Design the spring that turns a belt tensioner's arm about its pivot. It should give about 25 N·m in the middle of a 35° swing and no more than 33 N·m at the end. It sits round a hub of 31.3 mm diameter, inside a 48 mm wall, with 47 mm between floor and roof; its bottom turn bears outward on a steel band of 45 mm bore. Three ribs on the floor and three on the roof, 30, 150 and 270° along the wire from its ends, follow the fitted coil's slope and hold the middle of each end 4 mm from floor or roof. Flat faces on base and arm take its ends and can only push on them; the band's heel, 1 mm thick, is bent inward between the lower end and the base's face, with a 0.5 mm radius inside the bend. The wire's two ends stand at the same angle when the arm is free. The spring must also press the arm away from the base with about 250 N. At assembly the arm is wound while held 8.3 mm above its seat, and the ends must still meet their faces. It works between −40 and 120 °C, in salt and damp; 100,000 a year.

Since the end faces can only push, the ends are plain and the load opens the coil. No hooks are needed.

The wire is 6 × 5 mm spring steel, coiled on edge with the 6 mm side radial. Seven turns at 39 mm mean diameter give 206,000 × 87.5/858 = 21,000 N·mm/rad, or 0.366 N·m a degree. Wound 50° on the free arm, it gives 24.7 N·m in mid swing and 31.1 at the end. Stress there is 1,190 MPa with curvature, of about 1,250 allowed. Round wire of the same stiffness would reach 1,320.

Fitted, the coil is 44.2 mm high at a pitch of 5.6 mm, with 0.6 mm between turns. The program draws it so. It is coiled 9 mm longer, which gives the axial push and lets the ends meet their faces during winding. It must also be coiled with 50° more than the seven turns drawn, 7.14 turns at 38.2 mm mean diameter, so that it is wound 50° when its ends stand at the same angle. Coiled with seven, it would have no preload and give only 6.4 N·m in mid swing.

The ends' outer edges are broken to clear the band's bend. Stress relief, shot peening and zinc flake follow coiling.

The part in CadQuery (millimetres):

```python
"""Spring. A right-hand coil with plain ends, which the load opens

It is drawn as fitted on the free arm, not as coiled. The axis is z, up from base to arm;
z = 0 is the middle of the wire's lower end, 4 mm over the floor.
"""

from math import cos, radians, sin
import cadquery as cq

CHAMFER = 0.5
WIRE_W, WIRE_H, WIRE_R = 6, 5, 0.6  # rectangular wire, coiled on edge
COIL_D, TURNS, PITCH = 39, 7, 5.6
COIL_OUTSIDE = (COIL_D + WIRE_W) / 2


def polar(radius, angle):
    return radius * cos(radians(angle)), radius * sin(radians(angle))


coil = cq.Wire.makeHelix(PITCH, TURNS * PITCH, COIL_D / 2)
wire = cq.Sketch().rect(WIRE_W, WIRE_H).vertices().fillet(WIRE_R)
spring = (
    cq.Workplane("XZ", origin=(COIL_D / 2, 0, 0))
    .placeSketch(wire)
    .sweep(coil, isFrenet=True)
)

# The ends' outer edges are broken, to clear the bend of the band's heel
corner = cq.Workplane().box(CHAMFER, CHAMFER, PITCH).rotate((0, 0, 0), (0, 0, 1), 45)
for end in ((COIL_OUTSIDE, 0, 0), (*polar(COIL_OUTSIDE, 360 * TURNS), TURNS * PITCH)):
    spring = spring.cut(corner.translate(end))

result = spring
```
